Behind two greased bearings in a robot's iron column, a 90 mm bore opens through a boss 120 mm across. It must be closed for good against dust, and the bearings have to be greased through the closure from a standard M6 nipple. From the boss's face, the bore runs 9 mm inward before it widens, and the bearing's inner ring begins 10 mm in. A turning plate 74 mm across ends 1 mm below the face, and the screw in its middle, 24 mm across the head, stands 15 mm out. The yearly need is 400.

The screw head stands 15 mm out of the boss, so the closure has to be a dome, hollowed to 20 mm above the face. Inside, 80 mm of bore clears the turning plate by 3 mm all round.

It is held by a press fit alone: a spigot of 90.09 mm in the 90 mm bore, 8 mm long, which stops 2 mm short of the bearing. A flange of 120 mm matches the boss and sets the depth.

The roof is 10 mm thick so that the nipple has a full thread, and its hole breaks through to let grease reach the bearings. Thin pressed sheet couldn't hold that thread. At 400 a year the cap is turned from 6061-T6 bar, quick to cut, and then painted.

The model, in build123d:

```python
"""Trunnion cap."""

from typing import NamedTuple
from build123d import *

X, Y, Z = Vector(1, 0, 0), Vector(0, 1, 0), Vector(0, 0, 1)
PITCH = {3: 0.5, 4: 0.7, 5: 0.8, 6: 1, 8: 1.25, 10: 1.5, 12: 1.75, 16: 2, 20: 2.5}
TAP_DRILL = {3: 2.5, 4: 3.3, 5: 4.2, 6: 5, 8: 6.8, 10: 8.5, 12: 10.2, 16: 14, 20: 17.5}
POINT = 0.3  # height of a 118 degree drill point, in diameters
CENTRE = [(0, 0)]


def face(origin, normal, across=None):
    """A plane whose normal points out of the metal."""
    normal = Vector(normal)
    return Plane(origin, across or (Y if abs(normal.X) > 0.9 else X), normal)


def level(z, way=1):
    return face((0, 0, z), Z * way)


def outline(points, radius=0, on=Plane.XY):
    """A sketch: a polygon with rounded corners."""
    sketch = Face(Wire.make_polygon([(*p, 0) for p in points]))
    if sketch.normal_at().Z < 0:
        sketch = Face(Wire.make_polygon([(*p, 0) for p in reversed(points)]))
    return on * (sketch.fillet_2d(radius, sketch.vertices()) if radius else sketch)


def half_section(points, on=Plane.XY, radius=0):
    """A sketch of (radius, height) points, to be revolved about the plane's normal. radius rounds the corners that lie off the axis."""
    sketch = outline(points)
    return on * (Plane.XZ * (sketch.fillet_2d(radius, [v for v in sketch.vertices() if v.X > 0]) if radius else sketch))


def spin(points, on=Plane.XY, mode=Mode.ADD, radius=0):
    revolve(half_section(points, on, radius), Axis(on.origin, on.z_dir), mode=mode)


class Holes(NamedTuple):
    """Drilled holes in a face. tap: (size, length of thread); sink: (diameter, depth) of a counterbore; fine: a pitch that isn't the coarse one; cone: diameter of a countersink."""
    face: Plane
    spots: list
    d: float
    depth: float
    tap: tuple = None
    sink: tuple = None
    reamed: bool = False
    fine: float = None
    cone: float = None

    @property
    def pitch(self):
        return self.fine or PITCH[self.tap[0]]

    def places(self):
        """Where the head of a screw bears."""
        return [self.face.location * Pos(x, y, -self.sink[1] if self.sink else 0) for x, y in self.spots]

    def threads(self):
        ends = [(self.face.from_local_coords((x, y, 0)), self.face.from_local_coords((x, y, -self.tap[1]))) for x, y in self.spots]
        return [{"male": False, "d": self.tap[0], "pitch": self.pitch, "from": list(a), "to": list(b)} for a, b in ends]


def tapped(on, spots, size, length, depth=None):
    return Holes(on, spots, TAP_DRILL[size], depth or length + 4 * PITCH[size], tap=(size, length))


def drill(*groups):
    tools = []
    for h in groups:
        mouth, length = h.sink or h.tap or (h.d, 0)
        step = [(mouth / 2, -length), (h.d / 2, -length)] if length else []
        if h.cone:
            mouth, step = h.cone, [(h.cone / 2, 0), (h.d / 2, (h.d - h.cone) / 2)]
        section = [(0, 1), (mouth / 2, 1), *step, (h.d / 2, -h.depth), (0, -h.depth - POINT * h.d)]
        tool = Solid.revolve(half_section(section), 360, Axis.Z)
        tools += [h.face.location * Pos(x, y) * tool for x, y in h.spots]
    add(tools, mode=Mode.SUBTRACT)


CAP_BORE, CAP_TIGHT = 90, 0.09  # diameter of the boss's bore, and how much larger the spigot is
TRUNNION_CAP = [(0, 30), (8, 30), (40, 27), (56, 14), (60, 4), (60, 0), ((CAP_BORE + CAP_TIGHT) / 2, 0), ((CAP_BORE + CAP_TIGHT) / 2, -7), (44, -8), (40, -8), (40, 20), (0, 20)]
NIPPLE_HOLE = tapped(level(30), CENTRE, 6, 12, 14)

with BuildPart() as p:
    spin(TRUNNION_CAP)
    drill(NIPPLE_HOLE)

result = p.part
```
